- Short axle for one wheel of a palm-sized toy; 400,000 a year.
- All positions are in mm from its inner end.
- Inner bearing: a 2.15 slot in plastic, centred at 0.9.
- A gear with a 1.985 bore is pressed on from 6.8 to 11.0. Its sleeve runs in the outer bearing, centred at 9.9.
- Wheel hub: bore 2.15, turning freely. Its well is 3.95 across, from 12.9 to 16.9, and nothing may stand out beyond 16.9.
- A coil spring sits in the well from 12.9 to 16.2, 2.6 inside and 3.6 outside. The axle must hold its outer end against 10 N.
- The tyre's middle is at 14.4. When a child leans on the tilted toy, one wheel may briefly carry 50 N.
- Indoor use, with some damp from hands.

The spring needs a fixed stop that fits inside the hub, which makes this a headed pin. Bolt steel, cold-headed from 2 mm wire, forms it quickly and without chips. The head, 3.8 × 0.7 mm, uses only 2.5 mm of wire length, short enough to upset in one blow.

The whole pin is 16.9 mm long, so its head ends level with the hub's well. The head covers the spring's 3.6 mm outside and clears the well by 0.15 mm across. A 0.2 mm bevel fills the corner under it, inside the spring's 2.6 mm bore.

At the outer bearing, 50 N × 4.5 mm / 0.785 mm³ gives 287 MPa. Soft wire would have little left for a fall, so the axle is hardened like a screw. Plating keeps off rust. A 0.2 mm chamfer at the inner end guides it into hub and gear.

CAD program (OpenSCAD, mm):

```openscad
// Axle.

$fn = 96;

TYRE_W = 6;
TRACK = 37.6;
HUB_DISH = [7, 0.5];
AXLE_D = 2;  // hardened like a screw, it bears 170 N at the wheel
AXLE_X = 4.4;
AXLE_HEAD = [3.8, 0.7];
AXLE_HEAD_EDGE = 0.2;
AXLE_L = (TRACK + TYRE_W) / 2 - HUB_DISH[1] - AXLE_X;  // it is pressed in until its head lies flush in the hub's dish

module axle() {
    r = AXLE_D / 2;
    tip = AXLE_D / 10;
    head_r = AXLE_HEAD[0] / 2;
    head_z = AXLE_L - AXLE_HEAD[1];

    rotate_extrude()
        polygon([
            [0, 0],
            [r - tip, 0],
            [r, tip],
            // the chamfer under the head
            [r, head_z - AXLE_HEAD_EDGE],
            [r + AXLE_HEAD_EDGE, head_z],
            // the head
            [head_r, head_z],
            [head_r, AXLE_L - AXLE_HEAD_EDGE],
            [head_r - AXLE_HEAD_EDGE, AXLE_L],
            [0, AXLE_L]
        ]);
}

axle();
```
